Customers bolt their own grippers to this piece, so its tool face must follow ISO 9409-1-160-6-M10: 160 mm bolt circle, six M10, one 10 mm dowel, 100 mm centring bore.

It hangs under a reducer. Measured down from the reducer's output face:
- the output has a 118 mm spigot and nine M8 threads on an 80 mm circle, in threes 24° apart about 60°, 180° and 300°;
- a fixed shaft seal for a 130 mm shaft lies from 30 to 42 mm, in a housing that also ends at 42;
- the tool face is at 76 mm.

It carries 160 kg and turns with up to 1,020 N m. Fitters set its zero with a gauge of two 6 mm pins, one of which enters the housing from the side, 24 mm below the output face and at 90°, counted like the threads' angles, anticlockwise from above. Tools are changed often, in dust. Make 150 a year.

Threads that strangers use again and again should be in steel, and the seal needs a hard running surface. C45 gives the threads as it comes, but at some 200 HB the bar is too soft for a seal in dust: where the lip runs, the neck must be induction-hardened to at least 55 HRC and plunge-ground. Everything but the holes is round, so it is turned from bar.

At the top a recess 4 mm deep fits over the reducer's 118 mm spigot. A neck of 130 mm runs down through the seal. Below the housing it widens to a disc of 200 mm, 28 thick, which leaves 6 mm of air under the housing and full-depth M10 threads right through.

The centring bore of 100 mm is 40 mm deep. The nine M8 heads sit at its bottom, well inside the tool face, and clamp 36 mm of steel. A 40 mm hole in the middle saves weight.

The dowel hole lies between two of the M10 holes. A reamed 6 mm hole in the disc's rim takes the gauge's second pin.

The model, in FreeCAD:

```python
"""Tool flange. z points up, to the reducer; its output face is at z = -56, and the tool face at z = -132."""

import math
import FreeCAD as App
import Part
from FreeCAD import Vector

DOWN = Vector(0, 0, -1)
BACK = Vector(0, 1, 0)


def polar(length, angle, origin=(0, 0)):
    return (origin[0] + length * math.cos(math.radians(angle)), origin[1] + length * math.sin(math.radians(angle)))


def ring(d, count, start=0, centre=(0, 0)):
    return [polar(d / 2, start + 360 * k / count, centre) for k in range(count)]


def post_bolts(r):
    """A group of bolts in each of the three posts of a reducer's carrier."""
    return [polar(r.carrier_circle / 2, post + r.carrier_spread * (2 * k / (r.per_post - 1) - 1)) for post in (60, 180, 300) for k in range(r.per_post)]


def at_z(z, spots=((0, 0),)):
    return [Vector(x, y, z) for x, y in spots]


CLEAR = {3: 3.4, 4: 4.5, 5: 5.5, 6: 6.6, 8: 9, 10: 11, 12: 13.5, 16: 17.5, 20: 22}
FLANGE_BELOW = 260


class J4_REDUCER:
    """z = 0 is the underside of the reducer's own flange; +z is the motor's side."""
    flange = (190, 12)  # d, thickness
    depth = 56  # down to the output face
    output = 118
    carrier_circle = 80
    carrier_spread = 24
    carrier_bolt = 8
    per_post = 3  # carrier bolts


WRIST_SOLE = -116
J4_FLANGE = WRIST_SOLE - J4_REDUCER.flange[1]
J4_SEAL = (130, 160, 12)
J4_ZERO_ANGLE = 90  # of the gauge's pin holes, in the housing and in this flange
FLANGE_FACE = -FLANGE_BELOW - J4_FLANGE
TOOL_FLANGE = (200, 28, 100, 160)  # ISO 9409-1-160-6-M10: outside, thickness, centring bore, bolt circle
TOOL_BOLTS, TOOL_DOWEL = ring(TOOL_FLANGE[3], 6, 30), [(TOOL_FLANGE[3] / 2, 0)]
FLANGE_PROFILE = [(TOOL_FLANGE[2] / 2, FLANGE_FACE, 1), (TOOL_FLANGE[0] / 2, FLANGE_FACE, 1), (TOOL_FLANGE[0] / 2, FLANGE_FACE + TOOL_FLANGE[1], 1), (J4_SEAL[0] / 2, FLANGE_FACE + TOOL_FLANGE[1]),
                  (J4_SEAL[0] / 2, 4 - J4_REDUCER.depth, 1.5), (J4_REDUCER.output / 2, 4 - J4_REDUCER.depth, 0.5), (J4_REDUCER.output / 2, -J4_REDUCER.depth), (20, -J4_REDUCER.depth), (20, FLANGE_FACE + 40),
                  (TOOL_FLANGE[2] / 2, FLANGE_FACE + 40)]


def turned(profile):
    """A solid of revolution about z from corners (r, z) or (r, z, chamfer)."""
    points = [Vector(r, 0, z) for r, z in chamfered(profile)]
    face = Part.Face(Part.makePolygon(points + points[:1]))
    return face.revolve(Vector(0, 0, 0), Vector(0, 0, 1), 360)


def chamfered(profile):
    points = []
    for k, (r, z, *size) in enumerate(profile):
        if not size:
            points.append((r, z))
            continue
        for other in (profile[k - 1], profile[(k + 1) % len(profile)]):
            far = math.hypot(other[0] - r, other[1] - z)
            points.append((r + (other[0] - r) * size[0] / far, z + (other[1] - z) * size[0] / far))
    return points


def through_holes(at, out, d, depth):
    """Equal through holes with their mouths at `at`; `out` points out of the metal."""
    return [Part.makeCylinder(d / 2, depth + 1, spot, out * -1) for spot in at]


def reamed_holes(at, out, d, depth, point=140):
    """Equal blind holes for dowels; `point` is the drill's angle."""
    r, core, drill_depth = d / 2, d / 2 - 0.1, depth + 2
    tip = drill_depth + core / math.tan(math.radians(point / 2))
    tool = turned([(0, 0), (r, 0), (r, -depth), (core, -depth), (core, -drill_depth), (0, -tip)])
    turn = App.Rotation(Vector(0, 0, 1), out)
    return [tool.transformed(App.Placement(spot, turn).toMatrix()) for spot in at]


FLANGE_FEATURES = [
    *through_holes(at_z(FLANGE_FACE, TOOL_BOLTS), DOWN, 10, TOOL_FLANGE[1]),  # tapped
    *reamed_holes(at_z(FLANGE_FACE, TOOL_DOWEL), DOWN, 10, 13),
    *through_holes(at_z(FLANGE_FACE + 40, post_bolts(J4_REDUCER)), DOWN, CLEAR[J4_REDUCER.carrier_bolt], -J4_REDUCER.depth - FLANGE_FACE - 40)]
FLANGE_ZERO_HOLE = reamed_holes(at_z(FLANGE_FACE + TOOL_FLANGE[1] / 2, [polar(TOOL_FLANGE[0] / 2, J4_ZERO_ANGLE)]), BACK, 6, 8)

flange = turned(FLANGE_PROFILE)
for tool in FLANGE_FEATURES + FLANGE_ZERO_HOLE:
    flange = flange.cut(tool)

result = flange
Part.show(result)
```
